- Takes the play out of a robot arm's joint chains by lifting one strand from outside the loop. The same piece serves all three chains.
- Chains: single 16B, 31.5 mm over its plates, and duplex 12B, 39 mm over its plates. They creep along the shoe at about a centimetre a second, greased.
- Behind the shoe, its support has two M8 threads 72 mm apart along the chain, and a 9 mm clearance hole midway between them.
- The shoe is adjusted from outside, and must not rattle or drift when the strand hangs slack.
- Room: 18 mm between chain and support, 39 mm across.
- Load: up to 5.9 kN from a tight strand, square to the chain: 26.4 kN, bent by 12.8° over the shoe when the chain is new.
- 120 a year.

A tight chain drags its plate edges over this piece, so it needs a hard face: 42CrMo4, milled from a block and hardened after drilling.

The face is a crown of 300 mm radius over 100 mm of length. Its ends fall away by 4 mm and slope at 9.1° where their rounding starts; a new chain runs on at up to 8.8°, just clear of it. Once wear has the shoe lifted by some 0.7 mm more, links would drag over a sharp end edge, so both end edges of the crown are rounded to 3 mm before hardening. Links reach that rounding after some 0.3 mm of lift. A width of 38 mm carries both chains and still fits the room.

Two M8 set screws push from behind, into sockets 4 mm deep that keep the shoe from wandering. A stud between them pulls it back onto their tips, which holds it when the strand is slack.

The height is 16 mm. The stud's hole is 12.5 mm deep and stops 3.5 mm under the crown. If all 5.9 kN bore midway between the screws, bending there would be about 83 MPa.

CAD program (build123d, mm):

```python
"""Chain shoe. Hardened and greased, it lifts a chain's lower strand until the joint has no play; its stud holds it when that strand is slack."""

import math
from typing import NamedTuple
from build123d import *

SHOE_CROWN = 300
SHOE_HIGH = 16
SHOE_WIDE = 38
SHOE_EDGE = 3  # rounds the crown's ends, which a worn chain bends over
SHOE_SOCKET = 4
SHOE_STUD = 8
SHOE_SPOTS = [(-36, 0), (0, 0), (36, 0)]
PITCH = {3: 0.5, 4: 0.7, 5: 0.8, 6: 1, 8: 1.25, 10: 1.5, 12: 1.75, 16: 2}
CLEARANCE = {3: 3.4, 4: 4.5, 5: 5.5, 6: 6.6, 8: 9, 10: 11}
CAP_HEAD = {3: 5.5, 4: 7, 5: 8.5, 6: 10, 8: 13, 10: 16}
X, Y, Z = Vector(1, 0, 0), Vector(0, 1, 0), Vector(0, 0, 1)
CUT = Mode.SUBTRACT
SIDE_VIEW = Plane(origin=(0, 0, 0), x_dir=X, z_dir=-Y)  # sketches in x and z


def frame(at=(0, 0, 0), z=Z, x=None):
    """A place whose z axis points along z."""
    z = Vector(z)
    return Plane(origin=at, z_dir=z, x_dir=x or (Y if abs(z.X) > 0.99 else X - z * z.dot(X) / z.dot(z))).location


def outline(corners):
    """A face through corners (x, y), or (x, y, radius) where they are rounded."""
    points, bends = [Vector(c[0], c[1]) for c in corners], []
    for k, corner in enumerate(corners):
        here = points[k]
        back, ahead = (points[k - 1] - here).normalized(), (points[(k + 1) % len(points)] - here).normalized()
        radius, half = corner[2] if len(corner) > 2 else 0, math.radians(back.get_angle(ahead)) / 2
        middle = here + (back + ahead).normalized() * (radius / math.sin(half) - radius) if radius else None
        bends.append((here + back * radius / math.tan(half), middle, here + ahead * radius / math.tan(half)))
    edges = []
    for (start, middle, end), after in zip(bends, bends[1:] + bends[:1]):
        if middle is not None:
            edges.append(Edge.make_three_point_arc(start, middle, end))
        if (after[0] - end).length > 1e-5:
            edges.append(Edge.make_line(end, after[0]))
    return Face(Wire(edges))


def rectangle(x0, x1, y0, y1, radius=0):
    return outline([(x0, y0, radius), (x1, y0, radius), (x1, y1, radius), (x0, y1, radius)])


def disc(diameter, centre=(0, 0)):
    return Face(Wire(Edge.make_circle(diameter / 2, Plane(origin=(*centre, 0)))))


def slab(face, z0, z1, on=Plane.XY, mode=Mode.ADD):
    """Extrudes a sketch, or several, from z0 to z1."""
    extrude([on.offset(z0) * f for f in (face if isinstance(face, list) else [face])], amount=z1 - z0, dir=on.z_dir, mode=mode)


def across(face, y0, y1, mode=Mode.ADD):
    """Extrudes a sketch in x and z from y0 to y1."""
    slab(face, -max(y0, y1), -min(y0, y1), SIDE_VIEW, mode)


def drill(points, way, diameter, depth):
    """Holes that enter at points, against the direction way."""
    with Locations(*(frame(p, way) for p in points)):
        Cylinder(diameter / 2, depth, align=(Align.CENTER, Align.CENTER, Align.MAX), mode=CUT)


def tapped(points, way, size, depth, blind=True):
    """Threaded holes; a blind one is drilled two pitches further."""
    drill(points, way, size, depth)
    if blind:
        drill(points, way, round(size - PITCH[size] + 0.01, 1), depth + 2 * PITCH[size])


def thread(size, start, end, male=True, pitch=None):
    return {"male": male, "d": size, "pitch": pitch or PITCH[size], "from": list(Vector(start)), "to": list(Vector(end))}


class Screws(NamedTuple):
    """A pattern of like screws: where their heads bear, the way that the heads point, and the thickness clamped."""

    kind: str
    size: int
    length: int
    points: list
    way: Vector
    grip: float
    through: float = 0  # thickness of the tapped piece, if its holes go right through

    @property
    def tap_end(self):
        """The tap goes a pitch and a half past the tip."""
        return self.length + math.ceil(3 * PITCH[self.size]) / 2

    def below(self, depth):
        return [Vector(p) - self.way * depth for p in self.points]

    def seen_from(self, place):
        back = place.inverse()
        return self._replace(points=[(back * Pos(p)).position for p in self.points], way=(back * Pos(self.way)).position - back.position)

    def clear(self, sunk=0):
        """Clearance holes, countersunk or counterbored as the head needs."""
        drill(self.points, self.way, CLEARANCE[self.size], self.grip)
        if sunk:
            drill(self.below(-sunk), self.way, CAP_HEAD[self.size] + 1, sunk)
        if self.kind == SUNK:
            with Locations(*(frame(p, self.way) for p in self.points)):
                Cone(0, 1.12 * self.size, 1.12 * self.size, align=(Align.CENTER, Align.CENTER, Align.MAX), mode=CUT)

    def tap(self):
        tapped(self.below(self.grip), self.way, self.size, self.through or self.tap_end - self.grip, not self.through)

    def threads(self):
        end = self.grip + self.through if self.through else self.tap_end
        return [thread(self.size, a, b, male=False) for a, b in zip(self.below(self.grip), self.below(end))]


SUNK = "ISO10642"
SET = "ISO4026"


def level(points, z):
    return [(x, y, z) for x, y in points]


def shoe_screws(length):
    """The two set screws that push a chain shoe, and the stud between them that pulls it onto their tips."""
    return [Screws(SET, 8, length, level(spots, depth - SHOE_HIGH - length), -Z, length - depth) for spots, depth in ((SHOE_SPOTS[::2], SHOE_SOCKET), (SHOE_SPOTS[1:2], SHOE_STUD))]


push, pull = shoe_screws(40)
with BuildPart() as part:
    across((rectangle(-50, 50, -SHOE_HIGH, SHOE_HIGH, 2) & disc(2 * SHOE_CROWN, (0, -SHOE_CROWN))).face(), -SHOE_WIDE / 2, SHOE_WIDE / 2)
    fillet(part.edges().filter_by(Axis.Y).sort_by(Axis.Z)[-2:], SHOE_EDGE)
    drill(push.below(push.grip), -Z, 8.2, SHOE_SOCKET)
    pull.tap()

result = part.part
```
